We need the left main landing leg of a 78 g toy drone, 50,000 a year. It should spring a little on landing and carry a free-turning wheel. Heights are above the floor.

- Socket: a slot 4.92 mm long fore and aft, 0.92 mm wide and 5.5 mm deep, with its mouth facing down at a height of 40 mm. The leg is pushed in and must stay by grip.
- Wheel: axis at 8.75 mm, bore 1.2 mm, hub 4.2 mm wide. Its middle lies 4.4 mm ahead of the slot's middle and 5.35 mm outboard.
- Outside the wheel a glued cap takes 3 mm of the axle; the wheel needs 0.3 mm of float.
- Load: 2.7 N upward in a level landing at 10 g, and up to 7.7 N if this wheel touches first.
- It gets wet in grass.

One piece of wire can be fixing, spring, strut and axle, so there is nothing to join. I use 1 mm stainless spring steel, which stands wet grass and fits a 1.2 mm wheel bore directly.

The top is bent into a hairpin 5 mm long over the outside. In a slot 0.08 mm smaller each way it grips, and it can't twist as a single wire would. Below it the strut runs into one coil of 2.4 mm mean radius. A 30 degree kink then brings the shin back under the coil's middle, and a last bend turns outboard into an axle with 7.5 mm of straight: hub, float and cap.

The wheel's middle is 5.9 mm from the strut. At 2.7 N that is 16 N mm, or about 160 MPa; if this wheel takes the whole landing, about 460 MPa. Spring-temper wire stays elastic at both.

The part in CadQuery (millimetres):

```python
"""Left leg."""

import math
import cadquery as cq

WHEEL_R = 8.75
DECK_BOTTOM = 42.5
CHIN_BOTTOM = 26.5
PLATE = (17, 8, 2.5)
WIRE_D, BEND_R, COIL_R, COIL_PITCH, LEG_KINK, HAIRPIN_L, SLOT_DEPTH = 1, 2, 2.4, 1.15, 30, 3, 5.5
NOSE_COIL_Z, MAIN_COIL_Z = 18.7, 27
WHEEL_HUB_W = 4.2
CAP_BORE_DEPTH = 3
WHEEL_FLOAT = 0.3
COIL_SHIFT = COIL_PITCH * (1 + LEG_KINK / 360)
PLATE_BOTTOM = DECK_BOTTOM - PLATE[2]
AXLE_L = WHEEL_HUB_W + WHEEL_FLOAT + CAP_BORE_DEPTH
LEG_SLANT = (COIL_R - (COIL_R + BEND_R) * (1 - math.cos(math.radians(LEG_KINK)))) / math.sin(math.radians(LEG_KINK))


def leg_path(socket_z, coil_z, wind, axle):
    """Hairpin, strut, one spring coil, kink and axle. The strut stands on the z axis, the coil lies to -x; wind and axle: the way along y that each goes."""
    top, kink, y = socket_z + SLOT_DEPTH - WIRE_D / 2 - BEND_R, math.radians(LEG_KINK), wind * COIL_SHIFT
    down, slant = cq.Vector(0, 0, -1), cq.Vector(-math.sin(kink), 0, -math.cos(kink))
    turns = [(2 * math.pi + kink) * k / 13 for k in range(14)]
    coil = [cq.Vector(COIL_R * (math.cos(t) - 1), y * t / turns[-1], coil_z - COIL_R * math.sin(t)) for t in turns]
    knee = coil[-1] + slant * LEG_SLANT
    back = cq.Vector(-COIL_R, y, knee.z - BEND_R * math.sin(kink))
    shin = cq.Vector(-COIL_R, y, WHEEL_R + BEND_R)
    ankle = cq.Vector(-COIL_R, y + axle * BEND_R, WHEEL_R)
    hairpin, strut = cq.Vector(2 * BEND_R, 0, top), cq.Vector(0, 0, top)
    return [
        cq.Edge.makeLine(hairpin + down * HAIRPIN_L, hairpin),
        cq.Edge.makeThreePointArc(hairpin, cq.Vector(BEND_R, 0, top + BEND_R), strut),
        cq.Edge.makeLine(strut, coil[0]),
        cq.Edge.makeSpline(coil, tangents=[down, slant], scale=False),
        cq.Edge.makeLine(coil[-1], knee),
        cq.Edge.makeTangentArc(knee, slant, back),
        cq.Edge.makeLine(back, shin),
        cq.Edge.makeTangentArc(shin, down, ankle),
        cq.Edge.makeLine(ankle, ankle + cq.Vector(0, axle * AXLE_L, 0)),
    ]


LEGS = {"nose": (CHIN_BOTTOM, NOSE_COIL_Z, 1, -1), "left": (PLATE_BOTTOM, MAIN_COIL_Z, -1, -1), "right": (PLATE_BOTTOM, MAIN_COIL_Z, 1, 1)}
name = "left"

wire = cq.Workplane("XY")
for stretch in leg_path(*LEGS[name]):
    start = cq.Plane(origin=stretch.startPoint(), normal=stretch.tangentAt(0))
    wire = wire.union(cq.Workplane(start).circle(WIRE_D / 2).sweep(stretch))

result = wire
```
